Each sheet is one tooth of a twelve-tooth servo motor stator. Stacks 55 mm long are wound singly, then closed into a ring. A motor takes 1,320 sheets, so 26.4 million a year.

Radii are from the motor's axis. The rotor has eight poles, is 25.7 mm in diameter and needs 0.4 mm of clearance all round. It puts about 0.88 T across the gap and turns at 3000 rpm. An aluminium frame with a 54.00 mm bore is shrunk over the ring; it must still grip at 100 °C, when it has grown 0.05 mm more than the core.

Each tooth carries 55 turns of wire, 0.6 mm over its enamel, on 0.25 mm paper that also lines the slot's ends. Neighbouring coils stay 0.6 mm apart. The insulator at each end has a 1.4 mm locating peg on the tooth's centre line, at 25.2 mm radius.

Eight poles at 3000 rpm make 200 Hz, for which 0.5 mm M400-50A is thin enough. The sheets are blanked from coated strip and bonded by their varnish.

Rotor clearance sets the bore at 26.5 mm. The outside is 54.09 mm, so 0.04 mm of grip is left at 100 °C.

Between them, iron and copper share the space. The tooth is 4.2 mm wide and gathers the field of a 6.94 mm pitch: 0.88 x 6.94 / 4.2 = 1.45 T. The ring behind it carries half that flux and is 2.4 mm thick at its narrowest, which gives 1.27 T. The slot from 14.2 to 23.8 mm then leaves about 22.2 mm² for each coil side. In square packing, 55 turns need 55 x 0.6² = 19.8 mm², but whole turns don't fill a taper. A 4.6 mm tooth would leave 20.4 mm², where square rows hold only 49, and nested layers of 15, 14, 11, 8, 5 and 1 hold 54: one turn short even with perfect winding. Beside the 4.2 mm tooth, nested layers of 15, 14, 12, 9, 6 and 2 hold 58, three more than needed. Square rows would still fall short, so the coil must be wound in nested layers. The insulators' designer is asked to narrow the saddle under the coil from 4.6 to 4.2 mm as well.

Each sheet spans 30°. A tongue 0.5 mm high on one flank enters a groove in the next tooth, so the ring lines up as it closes. A 1.5 mm hole takes the insulators' pegs.

The model, in build123d:

```python
"""Stator lamination."""

import math
from build123d import *

SHRINK = 0.09  # on the diameter of the stator core; the frame grows 0.05 more than the core at 100 C
FRAME_BORE = 54
TEETH = 12
STATOR_BORE = 26.5
LAMINATION_T = 0.5
TOOTH_W, TIP_R, TIP_HALF, SLOT_FROM, SLOT_TO = 4.2, 13.75, 2.6, 14.2, 23.8  # the tooth leaves room for 55 turns in nested layers
TONGUE_R, TONGUE_W, TONGUE_H = 25.9, 1.2, 0.5
PEG_R = 25.2
PEG_HOLE = 1.5
HALF_PITCH = math.radians(180 / TEETH)


def polar(radius, angle):
    return radius * math.cos(math.radians(angle)), radius * math.sin(math.radians(angle))


def tooth_edge(radius):
    """Half the width of a tooth's sector at that distance along it."""
    return radius * math.tan(HALF_PITCH)


half, far = math.degrees(HALF_PITCH), FRAME_BORE
with BuildPart() as lamination:
    with BuildSketch():
        side = [(STATOR_BORE / 4, TIP_HALF), (TIP_R, TIP_HALF), (SLOT_FROM, TOOTH_W / 2), (SLOT_TO, TOOTH_W / 2), (SLOT_TO, tooth_edge(SLOT_TO)), (far, tooth_edge(far))]
        Polygon(*[(x, -y) for x, y in side], *side[::-1], align=None)
        Circle((FRAME_BORE + SHRINK) / 2, mode=Mode.INTERSECT)
        Circle(STATOR_BORE / 2, mode=Mode.SUBTRACT)
        with Locations((PEG_R, 0)):
            Circle(PEG_HOLE / 2, mode=Mode.SUBTRACT)
        # Tongue and groove lock each tooth to the next
        for angle, mode in ((half, Mode.ADD), (-half, Mode.SUBTRACT)):
            with Locations(Location(polar(TONGUE_R, angle), angle)):
                Trapezoid(TONGUE_W, TONGUE_H, 60, align=(Align.CENTER, Align.MIN), mode=mode)
    extrude(amount=LAMINATION_T)

result = lamination.part
```
